The suspension spring of a small robot, 18 mm outside and of 2.2 mm wire, presses up against this part, which sets its preload on an aluminium damper body threaded M12 x 1. Two are used on each damper, one locking the other, so a robot has four and a year's need is 800. The spring pushes with up to 180 N, and the damper hangs between two cheeks 24 mm apart.

A threaded ring does this. I make it 19 mm across: after a 0.4 mm edge chamfer the flat face still reaches 18.2 mm, so the whole wire of an 18 mm spring is supported, and 2.5 mm stays free to each cheek.

It is 4 mm thick, which gives four turns of the M12 x 1 thread. For 180 N that is ample, and two rings together take only 8 mm of the damper's length. Both faces are flat and alike, so the same part serves as seat and as lock, and cannot be put on the wrong way round.

I turn it from 6061 bar. The load doesn't ask for steel.

A smooth rim would leave nothing to grip when the preload is set and the two rings are tightened against each other. So the rim has a straight knurl of 0.8 mm pitch, 19 mm across the finished crests, which keeps the 2.5 mm to each cheek. Its 75 grooves are 0.3 mm deep: at their roots the ring still measures 18.4 mm, so they run out in the chamfers and don't cut into the flat faces.

CAD program (CadQuery, mm):

```python
"""Spring collar."""

import cadquery as cq

LEAD_IN = 0.4
DAMPER_D = 12
COLLAR_D = 19
COLLAR_T = 4
KNURLS = 75  # 0.8 apart round the rim
KNURL_DEPTH = 0.3  # less than the chamfer, so that the faces stay whole

collar = (
    cq.Workplane("XY")
    .circle(COLLAR_D / 2)
    .extrude(COLLAR_T)
    .edges("%CIRCLE")
    .chamfer(LEAD_IN)
    .faces(">Z")
    .workplane()
    .hole(DAMPER_D)
)

# The straight knurl: each groove is the inner corner of a square that stands on the rim
grooves = (
    cq.Workplane("XY")
    .polarArray(COLLAR_D / 2, 180 / KNURLS, 360, KNURLS)
    .polygon(4, 2 * KNURL_DEPTH)
    .extrude(COLLAR_T)
)

result = collar.cut(grooves)
```
